The longest link of a greenhouse robot's arm, from shoulder to elbow.

- Two parallel joint axes, 410 mm apart. Datum: one plane in which both joints meet their neighbours, with the part all on one side of it, since at the joints the neighbours swing on the other. Farther out they reach across it: the shoulder link by up to 42 mm, from about 60 mm off the shoulder axis, and the forearm by up to 31 mm, from about 110 mm off the elbow axis. From straight, the shoulder turns 129 degrees either way and the elbow 148.
- At each axis: a joint with an 82 mm seat and a collar at 2 mm, held by six M4 countersunk screws 11 mm from the datum, at 50, 90, 130, 230, 270 and 310 degrees from the line to the other axis.
- The joints and the cables over them need 54 mm of depth.
- A 4 mm cable bundle runs inside from joint to joint.
- Neighbouring links are 94 mm across at the seams. At each joint a plastic band 1.1 mm thick covers this link's screws, up to 20 mm from the datum, and brings it to the same 94 mm.
- Load: 156 N m about the shoulder axis when its brake grips, and up to as much about the base's upright axis when the base's brake grips with the arm stretched level. Both can grip at once. Weight costs payload.
- We have no composite work. 20 a year.

A closed hollow link of this length can't be milled in one piece, and for 20 a year a die would cost too much. It is sand cast in A356 round a core, which the two open mouths locate. The wall is 3.2 mm, but 4.9 mm round the seats, and the sides lean 1.2 degrees from the parting so that the pattern draws.

Two round barrels take the joints, and a flat oval strap joins them. The strap stands back from the datum plane, by 26 mm at 70 mm from each axis and by 14 mm at mid-length. That leaves room for the neighbours: at the end of its travel the shoulder link lies over the strap's edge only where it reaches about 15 mm across the plane, and what the forearm has across the plane stays beside the strap. Inside, it is the cable duct.

The shoulder's brake bends the strap across its width. At its narrowest, about 64 x 29 mm, 156 N m gives 156,000 x 32 / 161,000 = 31 MPa. The base's brake bends it across its depth, and gives up to 156,000 x 14.5 / 44,000 = 51 MPa. Both at once give the oval √(31² + 51²) = 60 MPa. As cast, A356 yields at only about 80 MPa, so the castings must be heat treated to T6 before they are machined, which brings about 165 MPa. Then strength leaves plenty in hand.

Both mouths face the same way, so both 82 mm seats are bored in one set-up. That keeps the axes parallel. The screw holes are drilled in a jig, and the link is painted.

The part in FreeCAD (millimetres):

```python
"""Upper arm."""

import math
import FreeCAD as App
import Part
from FreeCAD import Vector

UPPER_L = 410
LINK_WALL, LINK_DRAFT = 3.2, 1.2
BAND_W = 20
BAND_T = 1.1
COLLAR = 2
RADIAL_Z = 11
UPPER_HALF = [(0, 47.6, 24, 58.5, 3, 3.2, 33), (18, 45.5, 24, 58.3, 3, 3.2, 33), (42, 38.5, 25, 57.2, 2.8, 3, 35), (70, 32, 26, 55, 2.6, 2.8, 38), (120, 32, 21, 51, 2.5, 2.6, 35), (205, 35, 14, 48, 2.5, 2.6, 31)]
UPPER_ROWS = UPPER_HALF + [(UPPER_L - x, *rest) for x, *rest in UPPER_HALF[-2::-1]]

SKIN = 94  # diameter of the links round the joint
SEAT = 82  # where the links slide on
RADIAL = (50, 90, 130, 230, 270, 310)  # angles of the screws that hold a link
REBATE = SKIN - 2 * BAND_T
DEEP = 34
CLEAR = {4: 4.5}
SUNK_HEAD = {4: (8.96, 2.48, 2.5)}
SINK = 0.2  # countersunk heads lie this far under the face


def turned(profile):
    """A solid turned about z from its outline (radius, z)."""
    points = [Vector(r, 0, z) for r, z in profile]
    face = Part.Face(Part.makePolygon(points + points[:1]))
    return face.revolve(Vector(0, 0, 0), Vector(0, 0, 1), 360)


def countersunk(d, depth):
    """A clearance hole going down from z = 0, for an ISO 10642 head."""
    mouth, hole = SUNK_HEAD[d][0] / 2 + SINK, CLEAR[d] / 2
    return turned([(0, 0.5), (mouth + 0.5, 0.5), (hole, hole - mouth), (hole, -depth), (0, -depth)])


def radially(radius, angles, z):
    """Places on a cylinder about z, each with its own z pointing outward."""
    outward = App.Placement(Vector(radius, 0, z), App.Rotation(Vector(0, 1, 0), 90))
    return [App.Placement(Vector(0, 0, 0), App.Rotation(Vector(0, 0, 1), a)) * outward for a in angles]


def spline(points, start, end):
    """A cubic through six points at parameters 0 to 5, with these derivatives at its ends."""
    second, last_but_one = points[0] + start * (1 / 3), points[5] - end * (1 / 3)
    diagonal = [7, 8, 8, 7]
    inner = [p * 12 for p in points[1:5]]
    inner[0] = inner[0] - second * 3
    inner[3] = inner[3] - last_but_one * 3
    for i in range(1, 4):
        part = 2 / diagonal[i - 1]
        diagonal[i] -= 2 * part
        inner[i] = inner[i] - inner[i - 1] * part
    inner[3] = inner[3] * (1 / diagonal[3])
    for i in (2, 1, 0):
        inner[i] = (inner[i] - inner[i + 1] * 2) * (1 / diagonal[i])
    curve = Part.BSplineCurve()
    curve.buildFromPolesMultsKnots([points[0], second, *inner, last_but_one, points[5]], [4, 1, 1, 1, 1, 4], [0, 1, 2, 3, 4, 5], False, 3)
    return curve.toShape()


def link_section(x, half, z0, z1, inner, outer, mid):
    """The outline across the link at x. inner, outer: 2 is an ellipse, 3 full. Both sides lean away from the parting."""
    edges = []
    for high, power, sides in ((z1 - mid, outer, (1, -1)), (z0 - mid, inner, (-1, 1))):
        lean = math.copysign(math.tan(math.radians(LINK_DRAFT)), high)
        quarter = [(half * math.cos(t) ** (2 / power), math.sin(t) ** (2 / power)) for t in (k * math.pi / 200 for k in range(100))] + [(0, 1)]
        for side in sides:
            fine = [Vector(x, side * y, mid + (high - lean * y) * part) for y, part in quarter]
            run = [0]
            for a, b in zip(fine, fine[1:]):
                run.append(run[-1] + (b - a).Length)
            points = [fine[0]]
            for k in range(1, 5):
                s = run[-1] * k / 5
                i = sum(r <= s for r in run) - 1
                points.append(fine[i] + (fine[i + 1] - fine[i]) * ((s - run[i]) / (run[i + 1] - run[i])))
            points.append(fine[-1])
            edges.append(spline(points, Vector(0, 0, math.copysign(run[-1] / 5, high)), Vector(0, -side, lean) * (run[-1] / 5)))
    return Part.Wire(edges)


def even(rows, count):
    """Rows at even steps, on curves that pass through the given ones and never overshoot them."""
    steps = [math.hypot(b[0] - a[0], 0.4 * max(abs(v - u) for u, v in zip(a[1:4], b[1:4]))) for a, b in zip(rows, rows[1:])]
    rates = [[(v - u) / h for u, v in zip(a, b)] for a, b, h in zip(rows, rows[1:], steps)]
    slopes = [rates[0], *([2 * p * q / (p + q) if p * q > 0 else 0 for p, q in zip(a, b)] for a, b in zip(rates, rates[1:])), rates[-1]]
    out = []
    for i in range(count):
        s, k = i * sum(steps) / (count - 1), 0
        while k < len(steps) - 1 and s > steps[k]:
            s, k = s - steps[k], k + 1
        t, h = s / steps[k], steps[k]
        out.append(tuple((1 + 2 * t) * (1 - t) ** 2 * a + t * (1 - t) ** 2 * h * p + t * t * (3 - 2 * t) * b + t * t * (t - 1) * h * q for a, b, p, q in zip(rows[k], rows[k + 1], slopes[k], slopes[k + 1])))
    return out


def hollowed(rows, wall):
    """The rows of the room that a ball of the wall's radius leaves inside."""
    fine, out = even(rows, 400), []
    for x, *rest in fine[::7]:
        near = [(r, math.sqrt(wall**2 - (r[0] - x) ** 2)) for r in fine if abs(r[0] - x) < wall]
        out.append((x, min(r[1] - w for r, w in near), max(r[2] + w for r, w in near), min(r[3] - w for r, w in near), *rest[3:]))
    return out


def head(row, way):
    """Rows that close a link in a round head about the joint's axis at this row."""
    x, half, z0, z1, inner, outer, mid = row
    along = [math.sin(math.radians(a)) for a in (12, 24, 36, 48, 58, 67, 74, 80, 84)]
    return [(x + way * half * u, half * math.sqrt(1 - u * u), mid + (z0 - mid) * (1 - u**inner) ** (1 / inner), mid + (z1 - mid) * (1 - u**outer) ** (1 / outer), inner, outer, mid) for u in along]


def lofted(rows, wall=0):
    rows = hollowed(rows, wall) if wall else rows
    rows = head(rows[0], -1)[::-1] + rows + head(rows[-1], 1)
    return Part.makeLoft([link_section(*r) for r in even(rows, 40)], True, False, False, 8)


def across(x, angle):
    """A joint across the link at x; its own x points to the rest of the link."""
    return App.Placement(Vector(x, 0, 0), App.Rotation(Vector(0, 0, 1), angle))


MOUTHS = (across(0, 0), across(UPPER_L, 180))


def link_outside():
    """Where a barrel meets its strap the pattern gets a wiped fillet of R 3, which isn't drawn"""
    outside = lofted(UPPER_ROWS)
    barrel = turned([(0, COLLAR), (REBATE / 2, COLLAR), (REBATE / 2, BAND_W), (SKIN / 2 - 0.3, BAND_W), (SKIN / 2 - 0.6, DEEP), (0, DEEP)])
    for place in MOUTHS:
        outside = outside.fuse(barrel.transformed(place.toMatrix()))
    return outside


def link_room():
    room = lofted(UPPER_ROWS, LINK_WALL)
    wide, end = SEAT / 2 + 0.5, DEEP + 2
    mouth = turned([(0, BAND_W - 3), (SEAT / 2 - 2, BAND_W - 3), (wide, BAND_W + 1), (wide, end - 1), (0, end + 1)])
    for place in MOUTHS:
        room = room.fuse(mouth.transformed(place.toMatrix()))
    return room


link = link_outside().cut(link_room())
r = SEAT / 2
seat = turned([(0, COLLAR), (r + 0.5, COLLAR), (r, COLLAR + 0.5), (r, BAND_W + 2), (0, BAND_W + 2)])  # H7 seat
screw = countersunk(4, 7)
for place in MOUTHS:
    link = link.cut(seat.transformed(place.toMatrix()))
    for at in radially(REBATE / 2, RADIAL, RADIAL_Z):
        link = link.cut(screw.transformed((place * at).toMatrix()))

result = link
Part.show(result)
```
